A bare camera module flies on a drone's gimbal and needs a housing. Datum: middle of the module's body; the lens looks along -x, z up, mm.

- Module: 33 x 33, x -30 to 30; M2 threads in its rear face on a 28 square. It goes in from the front, where a separate cover closes the housing at x -30.
- A sensor board with its plug needs 6 above the module. Wires pass up its -y side and need 3.
- Metal cradle: supports the housing at z -26, touches its side at y -22, and passes over it at z 26.5.
- Two M3 screws come from below at x -5.5, y -10 and 0. The housing slides 2 ahead and 6 aft on the cradle to balance.
- Leads enter through the -y side at z -1.5; as it slides, they lie between x -9.5 and -1.5.
- Load: 0.2 kg at 3 g.
- 50 a year.

The gimbal carries every gram, and 6 N is little load, so the case is a thin box printed in PA12 with 2 mm walls. With its front cover on it is 64 mm long, 44 wide and 52 high.

The module slides in from the open front and is screwed against the back wall through four 2.3 mm holes. Inside, 7.5 mm stays free above it for the sensor board and 3.5 mm at each side for wires.

A 2 mm floor cannot hold the cradle's screws. Two bosses, 8 mm across, rise to 7.5 mm above the underside and take heat-set inserts. They end 2 mm below the module.

The opening for the leads is a slot 7 mm wide and 15 long, so the case can slide through its 8 mm without pinching them. The long edges have a 0.8 mm chamfer.

The model, in FreeCAD:

```python
"""Camera case. Built about the camera's middle; the lens looks along -x."""

import FreeCAD as App
import Part
from FreeCAD import Vector

M2_CLEAR = 2.3
INSERT_D = 4
INSERT_HOLE = 6.5
GIMBAL_Z = -101
TILT_X = -239
SHAFT_WAY = 7
CAMERA, CAMERA_X, CAMERA_Y, CAMERA_Z, CAMERA_WALL = (64, 44, 52), -235.5, 17.5, -99.5, 2  # here it balances about tilt and roll
MODULE_PITCH = 28
CASE_SCREWS = (CAMERA_Y - 10, CAMERA_Y)
CASE_BOSS = (8, 7.5)
CASE_EDGE = 0.8
BALANCE_AHEAD, BALANCE_AFT = 2, 6  # how far the camera slides; a 20 g filter takes 5.5 of it
BALANCE_SLOT, CASE_SCREW_X = BALANCE_AHEAD + BALANCE_AFT, TILT_X + (BALANCE_AHEAD - BALANCE_AFT) / 2

XY = App.Rotation()
YZ = App.Rotation(Vector(0, 1, 0), Vector(0, 0, 1), Vector(1, 0, 0))


def square(pitch, x=0, y=0):
    return [(x + a * pitch / 2, y + b * pitch / 2) for a in (1, -1) for b in (1, -1)]


def rod(d, z0, z1, places, on=XY):
    """Cylinders between two heights over a plane: bosses when added, holes when subtracted."""
    axis = on.multVec(Vector(0, 0, 1))
    return [Part.makeCylinder(d / 2, z1 - z0, on.multVec(Vector(x, y, z0)), axis) for x, y in places]


def slab(x, y, z):
    """A box between two values on each axis."""
    return Part.makeBox(*(abs(b - a) for a, b in (x, y, z)), Vector(min(x), min(y), min(z)))


(l, w, h), t = (size / 2 for size in CAMERA), CAMERA_WALL
seats = [(CASE_SCREW_X - CAMERA_X, y - CAMERA_Y) for y in CASE_SCREWS]

part = slab((t - l, l), (-w, w), (-h, h))
part = part.makeChamfer(CASE_EDGE, [e for e in part.Edges if e.BoundBox.XLength > l])
part = part.cut(slab((-l, l - t), (t - w, w - t), (t - h, h - t)))
part = part.multiFuse(rod(CASE_BOSS[0], t - h, CASE_BOSS[1] - h, seats)).removeSplitter()
part = part.cut(rod(INSERT_D, -h, INSERT_HOLE - h, seats))
part = part.cut(rod(M2_CLEAR, l - t, l, square(MODULE_PITCH), YZ))

# way for the leads
x, z = seats[0][0], GIMBAL_Z - CAMERA_Z
a, r = BALANCE_SLOT / 2, SHAFT_WAY / 2
p1, p2 = Vector(x - a, -w, z - r), Vector(x + a, -w, z - r)
p3, p4 = Vector(x + a, -w, z + r), Vector(x - a, -w, z + r)
slot = Part.Wire([
    Part.LineSegment(p1, p2).toShape(),
    Part.Arc(p2, Vector(x + a + r, -w, z), p3).toShape(),
    Part.LineSegment(p3, p4).toShape(),
    Part.Arc(p4, Vector(x - a - r, -w, z), p1).toShape(),
])
part = part.cut(Part.Face(slot).extrude(Vector(0, t, 0)))

result = part
Part.show(result)
```
